480 a year: the plate that carries one motor at the end of a drone's arm.

Datum is the rotor axis on the plate's inner face, x outward along the arm, z toward the motor. The motor's base is 55.6 mm across, with four M3 threads on a 25 mm circle at 45° to x. The arm's collar takes M3 screws at (-37, ±14.5). A tube clamp has M3 bolts at (-64, ±16.5). An identical plate, turned over about x, lies 44 mm away on the arm's other side, and the clamp bolts run through both.

Tie pieces join the two plates' rims. They seat on flats at y = ±24.5, with M2.5 screws at x = ±5.5, and at x = 24.5, with one at y = 0, all at z = 2.5.

Thrust is 61 N along z, torque 1.8 N m at peak. Rain and -20 to 60 °C.

The rim screws set the thickness under the motor. An M2.5 thread in the edge, 2.5 mm up, needs metal on both sides, so the plate is 5 mm thick there and leaves 1.25 mm each way. The tail needs no edge threads and is milled down to 3 mm, from just clear of the motor's base inward.

Thrust bends the tail most beside its rear opening, between collar and clamp: 61 N × 37 mm × 20 / 27 = 1,670 N mm over 15 × 3² / 6 = 22.5 mm³ is about 75 MPa, which is low for 7075-T6.

At the clamp one hole is clear and the other tapped M3. With the second plate turned over, each bolt enters through a clear hole and threads into the opposite plate, so no nuts are needed.

The outline follows its screws: 49 mm wide at the motor, 37 mm at the collar and 42 mm at the clamp. A 14 mm hole lies on the axis. Milling from plate gives both levels; the rim is tapped in a jig.

CAD program (CadQuery, mm):

```python
"""Motor plate."""

import cadquery as cq

COLLAR_X = -37
COLLAR_W = 36
COLLAR_SCREW_Y = 14.5
CLAMP_X = -64
CLAMP_W = 40
CLAMP_BOLT_Y = 16.5
MOTOR_PLATE_T, TAIL_T, PLATE_FLAT = 5, 3, 24.5
BRACE_SCREW_X = 5.5
MOTOR_D = 55.6
MOTOR_PCD = 25
SIDES = (1, -1)
PITCH = {2: 0.4, 2.5: 0.45, 3: 0.5, 4: 0.7, 5: 0.8, 6.35: 1.27}
CLEAR = {2.2: 2.4, 2.5: 2.8, 3: 3.4, 4: 4.5, 5: 5.5}


def rim_taps(plane, origin, points, d=2.5, length=6):
    """Blind tapped holes, each with its tap drill's tip beyond the thread."""
    return (
        cq.Workplane(plane, origin=origin)
        .pushPoints(points).circle(d / 2).extrude(length)
        .pushPoints(points).circle((d - PITCH[d]) / 2).extrude(length + 3 * PITCH[d])
    )


TAIL_COLLAR, TAIL_CLAMP = [(COLLAR_X, s * COLLAR_SCREW_Y) for s in SIDES], [(CLAMP_X, s * CLAMP_BOLT_Y) for s in SIDES]


def make_motor_plate():
    end, ear = CLAMP_X - 4.5, CLAMP_W / 2 + 1
    half = [(end, ear, 4), (CLAMP_X + 6, ear, 5), (CLAMP_X + 12, COLLAR_W / 2 + 0.5, 6), (-24, COLLAR_W / 2 + 0.5, 6), (-13, PLATE_FLAT, 6), (11, PLATE_FLAT, 6), (PLATE_FLAT, 11, 6)]
    corners = half + [(x, -y, r) for x, y, r in half[::-1]]
    plate = cq.Workplane("XY").polyline([c[:2] for c in corners]).close().extrude(MOTOR_PLATE_T)
    for x, y, radius in corners:
        plate = plate.edges("|Z").edges(cq.selectors.NearestToPointSelector((x, y, MOTOR_PLATE_T / 2))).fillet(radius)

    # thin tail
    step = (
        cq.Workplane("XY", origin=(-MOTOR_D / 2 - 26, 0, TAIL_T))
        .rect(50, 60).extrude(MOTOR_PLATE_T - TAIL_T)
    )
    # windows
    windows = (
        cq.Workplane("XY")
        .moveTo(CLAMP_X + 14, 0).rect(20, 22).extrude(MOTOR_PLATE_T)
        .moveTo(-26, 0).rect(14, 14).extrude(MOTOR_PLATE_T)
        .edges("|Z").fillet(4)
        .moveTo(0, 0).circle(14 / 2).extrude(MOTOR_PLATE_T)
    )
    # screw holes
    holes = (
        cq.Workplane("XY")
        .polarArray(MOTOR_PCD / 2, 45, 360, 4).circle(CLEAR[3] / 2).extrude(MOTOR_PLATE_T)
        .pushPoints(TAIL_COLLAR + TAIL_CLAMP[1:]).circle(CLEAR[3] / 2).extrude(MOTOR_PLATE_T)
        .pushPoints(TAIL_CLAMP[:1]).circle(3 / 2).extrude(TAIL_T)  # for the clamp bolt that comes from the other plate
    )
    # tapped holes in the rim
    side_taps = rim_taps("XZ", (0, PLATE_FLAT, MOTOR_PLATE_T / 2), [(s * BRACE_SCREW_X, 0) for s in SIDES])
    end_tap = rim_taps("ZY", (PLATE_FLAT, 0, MOTOR_PLATE_T / 2), [(0, 0)])

    return (
        plate.cut(step).cut(windows).cut(holes)
        .cut(side_taps).cut(side_taps.mirror("XZ")).cut(end_tap)
    )


result = make_motor_plate()
```
